Air must not slip back over the top of a fan's mounting plate, through the gap between that plate and the cover. Please design what closes it.

Datum: the fan's centre, on the plate's rear face. The plate's upper edge is at 19.4 and its round air opening has a radius of 17.5. The cover's edge, 1 mm thick, lies between heights 19 and 20 and stands 3.2 mm behind the plate. It is lowered a little further back and then slid forward to that position. Two threaded collars, 4 mm across, stand 1.1 mm out of the plate at 16 either side and 16 up. The cover's opening runs from 21.3 on one side to 20.5 on the other; the plate's upper edge, its corners cut away down to 15.8, runs from 19.5 to 18.95 on the same sides. The air is warm and dry, at up to 220 Pa. One per unit, 60,000 a year.

Foam suits a gap that varies with two sheet-metal pieces. At 4.5 mm thick it is squeezed to 3.2 by the cover's edge, by 29%, so it still seals if the gap opens by a few tenths.

It is a plain strip, 41.8 x 5, cut from self-adhesive sheet with a steel-rule die and stuck to the plate before the cover goes on. Its top lies at 19.9, so it meets nearly the whole thickness of the cover's edge. Its lower edge, at 14.9, hides a sliver of the air opening, about 3% of its area, in return for a strip that is easy to handle.

Two notches 4.1 wide, open at the bottom, fit over the threaded collars and so place the strip. Above them 1.85 mm of foam runs on without a break.

The strip is as long as the cover's opening is wide, from 21.3 on the one side to 20.5 on the other. One of 38, centred on the fan, would fall short by 2.3 mm at one end and 1.5 at the other, and air would slip back through these 12 mm². The ends stand past the plate's corners by less than 2 mm, which foam this thick bears, and the legs outside the notches are at least 2.45 mm wide, where the shorter strip would leave a flimsy 0.95.

The strip alone is not enough. Between 15.8 and the cover's underside at 19, air still goes round its ends and out through the plate's cut corners, by about 10 mm² in all, and no straight strip on the rear face covers these holes. So the plate's designer is asked to run the bends at its two sides on from 15.8 up to 19, which closes the corners and backs the strip's ends.

The model, in OpenSCAD, leaves out the plate:

```openscad
// Fan seal. Closes the gap between bracket and cover; z is its thickness.

$fn = 96;

HEIGHT = 40;
FAN_PITCH = 32;
FAN_Z = HEIGHT / 2;
SEAL_T = 4.5;
SEAL_X = [-21.3, 20.5];  // the ends of the cover's opening, which is off the fan's centre
SEAL_H = 5;

module slots() {
    for (x = [-FAN_PITCH / 2, FAN_PITCH / 2])
        hull()
            for (y = [-2, 2])
                translate([x, FAN_PITCH / 2 - 2 + y])
                    circle(d = 4.1);
}

module seal() {
    linear_extrude(SEAL_T)
        difference() {
            translate([SEAL_X[0], HEIGHT - 0.1 - FAN_Z - SEAL_H])
                offset(r = 0.8)
                    offset(delta = -0.8)
                        square([SEAL_X[1] - SEAL_X[0], SEAL_H]);
            slots();
        }
}

seal();
```
